Inside the coil of a flameproof air valve, a steel armature slides in a pressure-tight tube. Datum: face of the pilot cover, z toward the coil.

The armature is 8.4 mm across and reaches from z=-10.15 to 22.35. It has a 10.4 mm collar, 1 mm thick, at its lower end, and lifts 0.7 mm. Its spring, 10.3 mm across, works between the collar and a seat at z=0.5. The pilot cover has an M14 x 1 thread from 1.2 to 8.5 mm deep, and a 17.3 mm recess, 1.2 deep, for an O-ring. A fixed steel pole enters the far end with an 8.51 mm spigot and meets the tube's end at z=28, gas-tight.

The coil housing rests on the tube at z=2.5, in a 23 mm recess. Its 10 mm bore forms a flame joint: at most 0.2 mm gap. Clamping the housing pulls the tube with 1,200 N. Air: 10 bar. The flux must cross from armature to pole, not bypass them. 3,000 a year.

Because the flux must not bypass the gap, the tube is austenitic stainless 304. It is turned from 19.05 mm hexagon bar, so the flange is its own spanner size. That flange, 2.5 mm thick, covers the O-ring recess and carries the housing.

The outside is 9.85 mm, which leaves 0.15 mm in the housing's bore. The bore is 8.5 mm, so the armature has 0.1 mm of play and the wall is 0.68 mm. A thin wall matters, since the flux has to cross it.

The last millimetre is turned down to 9.65 mm, so that a weld bead stays below the outside. This is the weakest section: 16.4 mm². The clamp's 1,200 N and 57 N of air give 77 MPa there.

The lower end is bored to 10.8 mm up to z = 0.5, for the spring. The collar stays outside, 1.45 mm short of the tube when lifted. Outside it are the M14 thread and a 1.6 mm relief, so that the flange can seat.

CAD program (OpenSCAD, mm):

```openscad
// Core tube.

$fn = 96;

CHAMFER = 0.5;
M14 = 14;
TUBE_THREAD = 7;
TUBE_RELIEF_D = 12.6;
TUBE_RELIEF = 1.6;
FLANGE_AF = 19.05;
FLANGE_T = 2.5;
CORE_BORE = 10;
TUBE_ID = 8.5;
TUBE_END = 28;
SPRING_BORE = 10.8;
SPRING_TOP = 0.5;
FLAME_GAP = 0.15;
TUBE_D = CORE_BORE - FLAME_GAP;
WELD_D = TUBE_D - 0.2;
WELD_L = 1;

eps = 0.01;

module turned_body() {
    rotate_extrude()
        polygon([
            [0, -TUBE_THREAD],
            [M14 / 2 - CHAMFER, -TUBE_THREAD],
            [M14 / 2, -TUBE_THREAD + CHAMFER],
            [M14 / 2, -TUBE_RELIEF],
            [TUBE_RELIEF_D / 2, -TUBE_RELIEF],
            [TUBE_RELIEF_D / 2, FLANGE_T / 2],
            [TUBE_D / 2, FLANGE_T / 2],
            [TUBE_D / 2, TUBE_END - WELD_L],
            [WELD_D / 2, TUBE_END - WELD_L],
            [WELD_D / 2, TUBE_END],
            [0, TUBE_END]
        ]);
}

module flange() {
    cylinder(d = FLANGE_AF / cos(30), h = FLANGE_T, $fn = 6);
}

module tube() {
    difference() {
        union() {
            turned_body();
            flange();
        }
        translate([0, 0, -TUBE_THREAD - eps])
            cylinder(d = TUBE_ID, h = TUBE_THREAD + TUBE_END + 2 * eps);
        translate([0, 0, -TUBE_THREAD - eps])
            cylinder(d = SPRING_BORE, h = TUBE_THREAD + SPRING_TOP + eps);
    }
}

tube();
```
